A spinning laser scanner on top of a robot vacuum needs a guard that it can see through all round. Take the scanner's axis as Z, with heights from the floor in mm and 0° straight ahead. The head is 62 across and ends at z 91.5; its lenses look out between z 79.5 and 86.5. A belt leaves sideways at -90°, z 70.5, toward a motor 46 away. The guard stands on three bosses at radius 41, z 68, at 0, 120 and 240°, with 2.2 screws from above. It passes through a hole of 75.2 in a cover whose top is at z 77, and everything must stay below z 100. The 2.7 kg robot can run it against low furniture at 0.3 m/s. The yearly need is 100,000.

The guard must hide as little of the view as possible and still take 0.12 J at its top edge. Open windows need no optical material, so tough white ABS will do.

Three windows, about 8 high around z 83, leave three posts 5 wide. Each hides about 8° from the axis. One post stands straight ahead, where most knocks arrive.

Behind each post two ribs, 1.3 thick, run inward to radius 31.8, which leaves 0.8 to the spinning head. They deepen the post without widening its shadow much. The window corners are rounded by 2.5 so that cracks do not start there.

The roof is 1.8 thick with its top at z 95, 1.7 clear of the head. Three feet carry the screws and lie under the cover, out of sight. A notch in the lower edge lets the belt out. Each window is formed by its own slide, and the rest draws straight up.

CAD program (CadQuery, mm):

```python
"""Turret cap."""

from math import asin, degrees

import cadquery as cq

THIN = 1.8
DRAFT = 0.6
SMALL_CLEAR = 2.5
SIDES = (1, -1)  # left, right
TURRET_TOP = 95
DECK_TOP = 72.5
TURRET_R = 37
WINDOW_Z = 79
WINDOW_TOP = 87
POSTS = (0, 120, 240)
POST_WIDE = 5
CAP_SEAT = 68
CAP_SCREW_R = 41
WINDOW_CORNER = 2.5
POST_RIB, POST_RIB_Y, POST_RIB_R, POST_RIB_Z = 1.3, 1.6, 31.8, 73


def level(z):
    return cq.Workplane("XY", origin=(0, 0, z))


def turned(body, angle):
    return body.rotate((0, 0, 0), (0, 0, 1), angle)


def turret_windows():
    half = 60 - degrees(asin(POST_WIDE / 2 / TURRET_R))
    window = (
        cq.Workplane("XZ")
        .polyline([
            (TURRET_R - 2.4, WINDOW_Z + 0.3),
            (TURRET_R + 1, WINDOW_Z - 0.2),
            (TURRET_R + 1, WINDOW_TOP + 0.2),
            (TURRET_R - 2.4, WINDOW_TOP - 0.3),
        ])
        .close()
        .revolve(2 * half, (0, 0), (0, 1))
        .edges("%LINE and (not |Z)")
        .fillet(WINDOW_CORNER)
    )
    return [turned(window, a + 60 - half) for a in POSTS]


cap = (
    level(CAP_SEAT)
    .circle(TURRET_R + 0.2)
    .extrude(TURRET_TOP - CAP_SEAT, taper=DRAFT)
    .edges(">Z")
    .fillet(2)
)

# feet
foot_start, foot_end = TURRET_R - 1, CAP_SCREW_R + 3.2
foot = (
    level(CAP_SEAT)
    .center((foot_start + foot_end) / 2, 0)
    .rect(foot_end - foot_start, 6)
    .extrude(THIN, taper=DRAFT)
)
for angle in POSTS:
    cap = cap.union(turned(foot, angle))

cap = cap.cut(
    level(CAP_SEAT).circle(TURRET_R - 1.6).extrude(TURRET_TOP - THIN - CAP_SEAT, taper=DRAFT)
)

# way for the belt
cap = cap.cut(
    level(CAP_SEAT - 1)
    .center(0, -TURRET_R + 2)
    .rect(30, 20)
    .extrude(DECK_TOP + 1 - (CAP_SEAT - 1), taper=DRAFT)
)

cap = cap.cut(
    level(CAP_SEAT - 1)
    .polarArray(CAP_SCREW_R, 0, 360, len(POSTS))
    .circle(SMALL_CLEAR / 2)
    .extrude(4)
)

for window in turret_windows():
    cap = cap.cut(window)

# ribs behind the posts take a knock from low furniture
rib_end = TURRET_R - 1
ribs = (
    cq.Workplane("XY")
    .pushPoints([((POST_RIB_R + rib_end) / 2, side * POST_RIB_Y) for side in SIDES])
    .rect(rib_end - POST_RIB_R, POST_RIB)
    .extrude(TURRET_TOP - 1 - POST_RIB_Z, taper=DRAFT)
    .rotate((0, 0, 0), (1, 0, 0), 180)  # narrow end down
    .translate((0, 0, TURRET_TOP - 1))
)
for angle in POSTS:
    cap = cap.union(turned(ribs, angle))

result = cap
```
